At the rear of a treadmill's welded steel belt frame, one of these on each side carries the end of the roller's axle. That makes 120 a year.

Datum: the axle's centre at mid-adjustment; x to the rear, z up. The frame's side channel has a flat outer face from z = -66 to 4 and ends at x = -75. The axle is 25 across, and needs 22 of travel each way to tension and track the belt. It must lift out upward, with its roller, when the belt is changed.

A bolt, 14 inside the channel's outer face, draws the axle back. Its steel lug, 40 high and centred on z = 0, stands from x = 55 to 63 and is fixed to your part. Belt tension and drive pull each axle end forward with up to 3 kN.

Cover sheet lies at z = 44, and a cross tube at x = 75 from z = 14 upward.

The axle has to slide 44 and also come out, so a plain hole won't do. I cut an L-shaped slot, 25.3 wide: level for the travel, and open upward at its front end. The belt's tension bolt keeps the axle away from the opening in use.

The part is laser-cut from 6 mm S235 and welded to the channel, which it laps by 100. It is flat, so the same piece serves both sides.

The pull passes from the lug forward through the strip under the slot, 36 high at its weakest. Acting 28 above the strip's middle, 3 kN bends it with about 62 MPa. The bolt also runs 17 beside the plate's middle. If the strip took that bending alone, it would see some 230 MPa more and yield at peak pull; how much bolt and axle share is to be tested. The plate ends at x = 70 and z = 30, clear of tube and cover.

The part in build123d (millimetres):

```python
"""Rear cheek."""

from functools import cache
from build123d import *

BELT_TOP = 280
BELT_T = 2
ROLLER_D = 100
REAR_ROLLER_X = 2075
ROLLER_Z = BELT_TOP - BELT_T - ROLLER_D / 2
BASE_TUBE = (60, 60, 3, 5)
BASE_Z = 42
BASE_FLOOR = BASE_Z - BASE_TUBE[1] / 2
RAIL_BEAM = (80, 40, 4, 6)
RAIL_PAD = (30, 8)
BLOCK_H = 40
RAIL_Z = BASE_FLOOR + RAIL_BEAM[1] + RAIL_PAD[1]
SADDLE_T = 12
SEAT_DROP = 1
SADDLE_Z = RAIL_Z + BLOCK_H
BEAM_Z = SADDLE_Z + SADDLE_T
CELL = (130, 32, 32)
CELL_Z = BEAM_Z - SEAT_DROP
CUSHION_H = 19
CHANNEL = (70, 50, 5)
CHANNEL_TO = 2000
FRAME_Z = CELL_Z + CELL[2] + CUSHION_H
FRAME_TOP = FRAME_Z + CHANNEL[0]
CHEEK_T, CHEEK_LAP, CHEEK_TOP, SLOT_PLAY = 6, 100, 258, 0.3
TENSION_X = 2130
TENSION_LUG = (32, 40, 8)
TAKE_UP = 22
ROLLER_BEARING = (25, 52, 15)


@cache
def make_rear_cheek():
    """About the axle, which drops in at the front of its slot and is drawn back. Drawn flat: y here is the brief's z, and the thickness lies along z."""
    lap, end, slot = CHANNEL_TO - CHEEK_LAP, TENSION_X + TENSION_LUG[2] + 7, ROLLER_BEARING[0] + SLOT_PLAY
    outline = [(lap, FRAME_Z), (REAR_ROLLER_X, FRAME_Z), (end, FRAME_Z + 35), (end, CHEEK_TOP), (CHANNEL_TO + 10, CHEEK_TOP), (CHANNEL_TO - 15, FRAME_TOP), (lap, FRAME_TOP)]
    with BuildPart() as cheek:
        with BuildSketch():
            Polygon(*[(x - REAR_ROLLER_X, z - ROLLER_Z) for x, z in outline], align=None)
            SlotCenterToCenter(2 * TAKE_UP, slot, mode=Mode.SUBTRACT)
            with Locations((-TAKE_UP, 0)):
                Rectangle(slot, 60, align=(Align.CENTER, Align.MIN), mode=Mode.SUBTRACT)
        extrude(amount=CHEEK_T / 2, both=True)
    return cheek.part


result = make_rear_cheek()
```
